A 1 inch ball valve for water is closed at one end by this piece, which also holds a seat and takes the pipe. Measured from the ball's centre along the pipe, the body's end face is at 17 mm, 42.8 mm across, with an M39 x 1.5 female thread running 9.5 mm inward. Anaerobic sealant on that thread seals the joint and locks it. The ball is 34 mm in diameter. The seat is 28.08 mm across and 3 mm thick, with its heel at 14 mm, where it takes 1.04 kN from the ball; its depth must be held within a few hundredths. The passage is 21 mm. A G1 pipe screws in from outside with at least 13 mm of thread, and the piece may end no farther out than 37 mm. Fitters hold it with a spanner opening to 42 mm. Pressure is 25 bar, tested at 37.5; 200,000 are needed a year.

Bar stock would turn mostly to chips, so this is a brass CW617N forging, struck along its axis with both ends hollowed. It is nickel plated and then turned, which leaves the cut faces bare without masking.

The flange's shoulder bottoms on the body's face. The seat pocket's floor lies 3 mm from that shoulder and is cut together with it, so the seat's depth does not depend on how hard the cap is tightened.

At test pressure the cap is pushed off with 3.75 x π/4 x 39² = 4.5 kN. Its 5 mm of full thread carries that at about 15 MPa in shear. A relief 2.5 mm wide lets the thread finish short of the shoulder.

The spigot's mouth opens in a cone to clear the ball. Outside are eight flats, 38 mm at the flange and narrowing by 1 degree a side for draft; their corners stay within the 42.8 mm rim. The G1 thread is 15 mm deep.

The part in CadQuery (millimetres):

```python
"""End cap."""

from math import cos, radians, tan
import cadquery as cq

PORT_D = 33.249
PORT_CORE = 30.4
END_X = 33
PORT_THREAD = 15
PORT_DEPTH = 17.5  # with the thread's run-out
PORT_MOUTH = 34.4
FLATS, FLAT_COUNT, CORNER_R = 38, 8, 2
END_FACE_D, END_BEVEL = 37, 30
FLAT_DRAFT = 1  # slight, so that a spanner grips the whole flat
BORE = 21
SEAT_D = 28
SEAT_X = 14  # floor of the seat pocket
POCKET_X = 11.5  # mouth of the seat pocket
JOINT_X, BAND_D = -17, 42.8
JOINT_D = 39
FLANGE_X, RIM_W = -20.5, 2.2
SPIGOT_L, RELIEF_D, RELIEF_W = 8.5, 37, 2.5
CORNERS_R = FLATS / 2 / cos(radians(180 / FLAT_COUNT))


def port(side):
    """(x, radius) of a port's wall, from the passage out to its mouth."""
    lead = (PORT_MOUTH - PORT_D) / 2
    wall = [(END_X - PORT_DEPTH, BORE), (END_X - PORT_DEPTH, PORT_CORE), (END_X - PORT_THREAD, PORT_CORE),
            (END_X - PORT_THREAD, PORT_D), (END_X - lead, PORT_D), (END_X, PORT_MOUTH)]
    return [(side * x, d / 2) for x, d in wall]


def end_bevel(side):
    """(x, radius) of the ring that is turned off the corners of a spanner end."""
    out = BAND_D / 2
    back = (out - END_FACE_D / 2) * tan(radians(END_BEVEL))
    return [(side * END_X, END_FACE_D / 2), (side * (END_X - back), out), (side * END_X, out)]


def make_flats(root, end):
    """A spanner end between two places along X. It measures FLATS at root, and narrows away from the ball."""
    end_flats = FLATS - 2 * abs(end - root) * tan(radians(FLAT_DRAFT))
    return (
        cq.Workplane("YZ", origin=(root, 0, 0))
        .polygon(FLAT_COUNT, 2 * CORNERS_R)
        .workplane(offset=end - root)
        .polygon(FLAT_COUNT, 2 * CORNERS_R * end_flats / FLATS)
        .loft()
        .edges("not(<X or >X)")
        .fillet(CORNER_R)
    )


def turned(points):
    """The solid that an (x, radius) profile sweeps about the X axis."""
    return cq.Workplane("XY").polyline(points).close().revolve(360, (0, 0, 0), (1, 0, 0))


tip = JOINT_X + SPIGOT_L
lead = (JOINT_D - RELIEF_D) / 2
body = turned([
    (FLANGE_X, 0), (tip, 0), (tip, RELIEF_D / 2), (tip - lead, JOINT_D / 2), (JOINT_X + RELIEF_W, JOINT_D / 2),
    (JOINT_X + RELIEF_W, RELIEF_D / 2), (JOINT_X, RELIEF_D / 2), (JOINT_X, BAND_D / 2), (JOINT_X - RIM_W, BAND_D / 2),
    (FLANGE_X, CORNERS_R),
])
passage = turned([
    (tip, 0), (tip, SEAT_D / 2 + POCKET_X + tip), (-POCKET_X, SEAT_D / 2), (-SEAT_X, SEAT_D / 2), (-SEAT_X, BORE / 2),
    *port(-1), (-END_X, 0),
])

result = make_flats(FLANGE_X, -END_X).union(body).cut(passage).cut(turned(end_bevel(-1)))
```
